Two belt motors stand upright on a robot's forearm, 79 mm apart along it, and each needs a mount that lets its belt be tensioned: 1,000 a year. Take the motor's axis as origin, with x toward the driven pulley. The motor has a 60 mm square flange, a 50 mm pilot and four M5 screws on a 70 mm circle, put in from above; it weighs up to 1.7 kg. The mount rests on four posts with M5 threads at (±16, ±45) mm. The posts' rear faces, at x = −24, are free to push against, down to 15 mm below their tops. A cover leaves 55 mm to each side. The belt pulls up to 140 N toward +x and needs about 4 mm of adjustment.

Sliding the whole motor is the simplest way to tension the belt. The mount is a 4 mm S235 plate, cut by laser, bent and zinc plated. Steel takes the motor's M5 threads directly in its thickness.

Four slots over the posts allow 4 mm of travel. Two tabs, 13 mm wide, are bent down at the rear, and an M4 screw in each pushes on a post's rear face 12 mm below its top. That draws the plate back against the belt, and the two screws also keep it square.

The plate is 104 mm wide, inside the cover's 110. With its tabs it is 73 mm long, so two fit at 79 mm spacing with room to adjust. The 50.2 mm hole centres the motor's pilot. The inside bend radius equals the sheet's thickness, so it doesn't crack.

The model, in build123d:

```python
"""Motor plate. Slides on the four posts; the screws in its tabs push it back to tension the belt."""

import math
from collections import namedtuple
from build123d import *

CLEAR = {3: 3.4, 4: 4.5, 5: 5.5, 6: 6.6}
Motor = namedtuple("Motor", "watts side corner flange length pilot pcd m shaft shaft_l key brake", defaults=[0])
J2_MOTOR = Motor(400, 60, 40.5, 8, 91, 50, 70, 5, 14, 30, 5)
J3_MOTOR = J2_MOTOR._replace(length=119, brake=28)  # the belt motors have a spring-applied brake between winding and encoder
LEDGE_TOP = 331
PLATE_SCREW = (16, 45)
PLATE_T, PLATE_HALF, PLATE_TAB, PLATE_TAB_H, PLATE_BEND_R = 4, (32, 52), 13, 22, 4
TENSION_Z = 319
SLOT_TRAVEL = 4


def polar(r, degrees):
    return r * math.cos(math.radians(degrees)), r * math.sin(math.radians(degrees))


def circle(pcd, count, start=0.0, at=(0, 0)):
    return [(at[0] + x, at[1] + y) for x, y in (polar(pcd / 2, start + 360 * k / count) for k in range(count))]


def corners(x, y, at=0.0):
    return [(at + i * x, j * y) for i, j in ((1, 1), (-1, 1), (-1, -1), (1, -1))]


def motor_holes(motor):
    return circle(motor.pcd, 4, 45)


SUB = Mode.SUBTRACT


def facing(point, way):
    return Plane(origin=point, z_dir=way).location


def drilled(places, d, depth):
    with Locations(*places):
        Cylinder(d / 2, depth, align=(Align.CENTER, Align.CENTER, Align.MAX), mode=SUB)


TAB_ROOT = -PLATE_HALF[0] - 1
TAB_FACE = TAB_ROOT - PLATE_BEND_R - PLATE_T


def motor_plate_blank(tab_end):
    """The plate's outline, with its two tabs flat out to tab_end."""
    (x, y), inner = PLATE_HALF, PLATE_HALF[1] - PLATE_TAB
    with BuildSketch() as blank:
        Polygon((x, -y), (x, y), (tab_end, y), (tab_end, inner), (-x, inner), (-x, -inner), (tab_end, -inner), (tab_end, -y), align=None)
        fillet(blank.vertices().group_by(Axis.X)[-1], 4)
        Circle(J3_MOTOR.pilot / 2 + 0.1, mode=SUB)
        with Locations(*motor_holes(J3_MOTOR)):
            Circle(J3_MOTOR.m / 2, mode=SUB)
        with Locations(*corners(*PLATE_SCREW)):
            SlotCenterToCenter(SLOT_TRAVEL, CLEAR[5], mode=SUB)
    return blank.sketch.face()


def tension_places(x):
    return [facing((x, s * (PLATE_HALF[1] - PLATE_TAB / 2), TENSION_Z - LEDGE_TOP), (-1, 0, 0)) for s in (-1, 1)]


low, inside = PLATE_T - PLATE_TAB_H, TAB_FACE + PLATE_T
with BuildPart() as plate:
    extrude(motor_plate_blank(TAB_ROOT), PLATE_T)
    for y in (PLATE_HALF[1], PLATE_TAB - PLATE_HALF[1]):
        with BuildSketch(Plane.XZ.offset(-y)) as tab:
            with BuildLine():
                RadiusArc((TAB_ROOT, PLATE_T), (TAB_FACE, -PLATE_BEND_R), -PLATE_BEND_R - PLATE_T)
                Polyline((TAB_FACE, -PLATE_BEND_R), (TAB_FACE, low), (inside, low), (inside, -PLATE_BEND_R))
                RadiusArc((inside, -PLATE_BEND_R), (TAB_ROOT, 0), PLATE_BEND_R)
                Line((TAB_ROOT, 0), (TAB_ROOT, PLATE_T))
            make_face()
        extrude(tab.sketch, PLATE_TAB, dir=(0, -1, 0))
    drilled(tension_places(TAB_FACE), 4, PLATE_T)

result = plate.part
```
